Design the cross member that closes the rear of a mobile robot's welded base frame, supports the deck's rear edge and steadies the upright that carries a tall fogger pole. It runs between two side members whose inner faces are 512.6 mm apart; from its centre, the deck's underside is 14.7 mm above, M5 screws come down at ±75 and ±225 mm, the upright's 25.4 mm wide face touches it 12.7 mm behind at mid-length, and a liquid tank that lifts out upward stands 14.3 mm in front. A push on the pole reaches it as about 300 N, horizontal, at mid-length, and disinfectant may drip on it; ten a year.

Between the tank and the upright there are 27 mm, so a 25.4 mm square tube fits and still leaves the tank 1.6 mm to slide past. I cut it to 512.6 mm from S235 with a 2.1 mm wall and weld it to its neighbours.

Taken as simply supported, 300 N at the middle gives 300 × 513/4 = 38 N m, or about 29 MPa. The stiffness is welcome, because any give here is magnified at the top of the pole.

The wall is too thin for a sound M5 thread. Four 7 mm holes in the top take blind rivet nuts, with 2 mm heads that bring the seat up to the deck. Sawing and drilling need no tooling, and powder coating after welding covers the joints.

The model, in CadQuery:

```python
"""Rear rail."""

import cadquery as cq

TUBE, TUBE_WALL, TUBE_R = 25.4, 2.1, 3  # frame tube
RIVET_NUT = (7, 10)
RAIL_X = 269
CROSS_L = 2 * RAIL_X - TUBE
REAR_SCREW_X = (-225, -75, 75, 225)


def tube(width, depth, wall, radius, length):
    """Rectangular tube along x, centred on the origin."""
    outer = cq.Workplane("XY").box(length, width, depth).edges("|X").fillet(radius)
    inner = cq.Workplane("XY").box(length, width - 2 * wall, depth - 2 * wall)
    if radius > wall:
        inner = inner.edges("|X").fillet(radius - wall)
    return outer.cut(inner)


def make_rear_rail():
    return (
        tube(TUBE, TUBE, TUBE_WALL, TUBE_R, CROSS_L)
        .faces(">Z")
        .workplane(origin=(0, 0, 0))
        .pushPoints([(x, 0) for x in REAR_SCREW_X])
        .hole(RIVET_NUT[0], 4)
    )


result = make_rear_rail()
```
